Twenty magnets turn round a motor's stator. This part holds them in a circle, closes their magnetic circuit and passes their torque to an aluminium rim. Datum: the stator's middle, z = 0.

- Magnets: arcs that close the circle, outer radius 39.47 plus 0.03 mm of glue, from z = –12.5 to 12.5, with their outer end edges bevelled 0.3 mm, put in from +z. Half a pole sends 0.9 T over 5.85 mm.
- Rim: bore 85 JS7; inside it a land of 83.5 mm bore from z = –13.3 to –11.8. The rim can be heated to 150 °C for assembly.
- Cover spigots end at z = ±13.6.
- The stator, 74 mm across, must pass through.
- Torque 6.4 N m, with the rim at up to about 105 °C; damp air.
- 30,000 a year.

The magnetic circuit needs iron, and mild steel is the cheap way to get it. With a 79 mm bore and an 85.1 mm outside the wall is 3.05 mm, and 0.9 T × 5.85 / 3.05 gives 1.7 T, close to what the steel carries well.

It is turned and bored from tube in one chucking, which keeps the magnets' circle true to the fit, and zinc plated against damp.

The outside is 0.078 to 0.148 mm larger than the rim's bore. Aluminium outgrows steel by about 0.00085 mm per kelvin at this size, so the loosest pair still grips near 105 °C. A rim at 150 °C opens 0.23 mm, and the ring drops in freely.

At the far end the outside steps down to 82.6 mm, and the step rests on the rim's land. Inside, a ledge of 77 mm bore stops the magnets at z = –12.5 and still lets the stator through. The ends, at z = ±13.3, clear the spigots by 0.3 mm.

The model, in FreeCAD:

```python
"""Rotor ring. Carries the flux behind the magnets."""

import FreeCAD as App
import Part
from FreeCAD import Vector

NOSE = 0.2                              # half the radius that the lathe leaves in corners
LAND_L = 1.5
RING_OD, RING_ID, RING_HALF, RING_EDGE = 85, 79, 13.3, 0.4
RING_PRESS = 0.1                                    # smooth shrink fit: at 150 C the rim opens 0.23, and the ring drops in
REBATE_D = 82.6                                     # the ring's end, inside the land
LEDGE_ID = 77                                       # the magnets stop on this ledge
SHEETS = 50
SHEET_T = 0.5
STACK_HALF = SHEETS * SHEET_T / 2


def corners(shape, *points):
    """The shape's round edges that lie at these points (radius, z)."""
    return [e for r, z in points for e in shape.Edges
            if isinstance(e.Curve, Part.Circle)
            and abs(e.Curve.Radius - r) < 1e-4 and abs(e.Curve.Center.z - z) < 1e-4]


LAND_Z = LAND_L - RING_HALF

outside, rebate, bore, ledge = (RING_OD + RING_PRESS) / 2, REBATE_D / 2, RING_ID / 2, LEDGE_ID / 2
edges = [(outside, LAND_Z), (outside, RING_HALF), (bore, RING_HALF)]
points = [(ledge, -RING_HALF), (rebate, -RING_HALF), (rebate, LAND_Z), *edges, (bore, -STACK_HALF), (ledge, -STACK_HALF)]
section = Part.Face(Part.makePolygon([Vector(x, 0, z) for x, z in points + points[:1]]))
ring = section.revolve(Vector(0, 0, 0), Vector(0, 0, 1), 360)
ring = ring.makeChamfer(RING_EDGE, corners(ring, *edges, (ledge, -RING_HALF), (rebate, -RING_HALF)))
ring = ring.makeFillet(2 * NOSE, corners(ring, (bore, -STACK_HALF), (rebate, LAND_Z)))

result = ring
Part.show(result)
```
